- Removable top panel over the electronics of a field robot.
- Datum: the housing's top plane and the outer face of its rear wall; lengths run forward.
- It lies between two upright frames whose facing sides are 776 mm apart. Each has M6 threads 19 mm below the top, at 50 and 210 forward. Washers 2 mm thick, adjustable, go between panel and frame, because the welded housing varies.
- The rear wall's upper edge is 1.5 mm below the datum plane.
- A hatch closes against the front, its edge at 425. Its hinges occupy the frames' sides from 269 forward.
- The hatch's ribs lean on the front edge when wide open.
- Foam tape 3 mm thick, stuck to the frames level with the top, seals the sides. A lip seal stuck under the panel's front edge meets the hatch.
- Rain, spray and washing.
- Thirty a year.

The panel is there to keep out rain and carries little, so 1.5 mm DC01 is enough, cut by laser, folded and powder coated. At that thickness its rear edge rests on the wall while its top lies flush with the housing.

It is 772 mm wide across its flanges, which leaves the 2 mm a side for washers, and ends 3 mm short of the hatch. Two flanges, 34 mm deep, turn down at the sides. They stiffen the panel and put the screws on upright faces, where no water stands on them.

The flanges run only from 10 to 250 mm forward, so they stop short of the hinges. Their four slots, 9.6 x 6.6 mm, let the roof slide fore and aft until the gap to the hatch is even; the washers take up errors across.

Ahead of the flanges and behind them the top is 772 mm wide too, so the 3 mm tape is squeezed into a 2 mm gap along the whole side. If the top's edges ran straight on from where the bends begin, 3 mm further in, it would be only 766 mm wide there. The gaps would be 5 mm, and the tape would leave 2 mm open to rain over the electronics. Relief notches 1.5 mm wide and 4 mm deep at the flanges' ends part the wider top from the bends, and are filled with sealant after coating.

CAD program (CadQuery, mm):

```python
"""Roof. x runs across from the middle, y to the rear and z up; the rear wall's outer face lies at y = 700, and the housing's top at z = 1200."""

import cadquery as cq

CLEARANCE = {3: 3.4, 4: 4.5, 5: 5.5, 6: 6.6, 8: 9, 10: 11, 12: 13.5}
SKIN = 1.5
NOSE_X = 388
BACK_Y = 700
ROOF_Z = 1200
ROOF_Y = 275
JAMB_GAP = 2  # roof and hinges stand off each jamb on shims, which take up the scatter of the welded housing
FIT_X = NOSE_X - JAMB_GAP
ROOF_SCREWS_Y = (490, 650)

ROOF_SCREW_Z = ROOF_Z - 19
FLANGE_Y = FRONT, REAR = 450, BACK_Y - 10
NOTCH_W, NOTCH_X = 1.5, FIT_X - 4  # the notches reach 1 mm past the bends, and are filled with sealant after coating


def top(half_width, front, rear):
    """A flat strip of the top, from front to rear."""
    return cq.Workplane("XY", origin=(0, front, ROOF_Z - SKIN)).box(
        2 * half_width, rear - front, SKIN, centered=(True, False, False)
    )


# Between the notches the top is bent down at both sides, with an inside radius of SKIN
folded = (
    cq.Workplane("XY", origin=(0, FRONT, ROOF_Z - 34))
    .box(2 * FIT_X, REAR - FRONT, 34, centered=(True, False, False))
    .edges("|Y and >Z")
    .fillet(2 * SKIN)
    .faces("<Z or <Y or >Y")
    .shell(-SKIN)
)

# Beyond the notches the top keeps its full width, to meet the tape
part = (
    folded
    .union(top(NOTCH_X, ROOF_Y + 3, BACK_Y))
    .union(top(FIT_X, ROOF_Y + 3, FRONT - NOTCH_W))
    .union(top(FIT_X, REAR + NOTCH_W, BACK_Y))
)

screw_slots = (
    cq.Workplane("YZ")
    .pushPoints([(y, ROOF_SCREW_Z) for y in ROOF_SCREWS_Y])
    .slot2D(CLEARANCE[6] + 3, CLEARANCE[6])
    .extrude(FIT_X + 1, both=True)
)

result = part.cut(screw_slots)
```
